A mower's drive wheel is glass-filled polypropylene and its gearbox shaft is steel. We need a piece between them that carries 7 N m at peak, in both directions, without the plastic wearing loose.

The shaft is 12 mm in diameter with two flats 9 mm apart. The flats begin at a step, our datum, and run 12 mm outward. The wheel's hub has a web whose inner face lies 12.5 mm from the step. A nut outside the web clamps web and piece against the step, so the piece must fill that length. The hub leaves room for 24 mm in diameter. Keep the pressure on the plastic below 20 MPa. Wet grass and fertiliser get in. Two per mower, 40,000 a year.

If the shaft's flats bore on the plastic directly, 7 N m would press their edges in with about 55 MPa. A hexagon 20 mm across flats has six longer faces further out and brings that down to about 12 MPa. It measures under 23 mm over its rounded corners, so it fits the hub.

Apart from short tapers at the ends, the outline and the flatted bore are the same all the way through, which suits pressing and sintering: at 40,000 a year the piece comes out of the die with its bore finished. Stainless powder withstands the wet. The bore has 0.06 mm of play on the shaft, and the thinnest wall is 4 mm.

The length is 12.5 mm, so the nut clamps metal against the step. Both ends taper over 0.5 mm to lead the hexagon into the hub, and being alike they can't be fitted the wrong way round.

The model, in FreeCAD:

```python
"""Wheel driver. Takes the torque from the shaft's flats, and spreads it over a hexagon in the wheel."""

import math
import FreeCAD as App
import Part
from FreeCAD import Vector

SHAFT_D = 12
SHAFT_FLATS = 9
HUB_Y = (139, 155)
HUB_WEB = 3.5
DRIVER_AF, DRIVER_L, DRIVER_PLAY = 20, HUB_Y[1] - HUB_Y[0] - HUB_WEB, 0.06


def polar(radius, degrees, x=0, y=0):
    return (x + radius * math.cos(math.radians(degrees)), y + radius * math.sin(math.radians(degrees)))


def driver_bore(z0, z1):
    half = (SHAFT_FLATS + DRIVER_PLAY) / 2
    radius = (SHAFT_D + DRIVER_PLAY) / 2
    x = math.sqrt(radius**2 - half**2)
    a, b, c, d = Vector(x, -half, z0), Vector(x, half, z0), Vector(-x, half, z0), Vector(-x, -half, z0)
    wire = Part.Wire([
        Part.Arc(a, Vector(radius, 0, z0), b).toShape(),
        Part.LineSegment(b, c).toShape(),
        Part.Arc(c, Vector(-radius, 0, z0), d).toShape(),
        Part.LineSegment(d, a).toShape(),
    ])
    return Part.Face(wire).extrude(Vector(0, 0, z1 - z0))


def driver_outline(z, less=0):
    radius = 1.2 - less
    arcs = []
    for k in range(6):
        centre = polar((DRIVER_AF - 2 * less - 2 * radius) / math.sqrt(3), 60 * k)
        arcs.append([Vector(*polar(radius, 60 * k + turn, *centre), z) for turn in (-30, 0, 30)])
    edges = []
    for k in range(6):
        edges.append(Part.Arc(*arcs[k]).toShape())
        edges.append(Part.LineSegment(arcs[k][2], arcs[(k + 1) % 6][0]).toShape())
    return Part.Wire(edges)


lead_in = 0.5
driver = Part.Face(driver_outline(lead_in)).extrude(Vector(0, 0, DRIVER_L - 2 * lead_in))
for end, shoulder in ((0, lead_in), (DRIVER_L, DRIVER_L - lead_in)):
    driver = driver.fuse(Part.makeLoft([driver_outline(shoulder, 0.2), driver_outline(end, 0.2 + lead_in)], True, True))
driver = driver.removeSplitter().cut(driver_bore(0, DRIVER_L))

result = driver
Part.show(result)
```
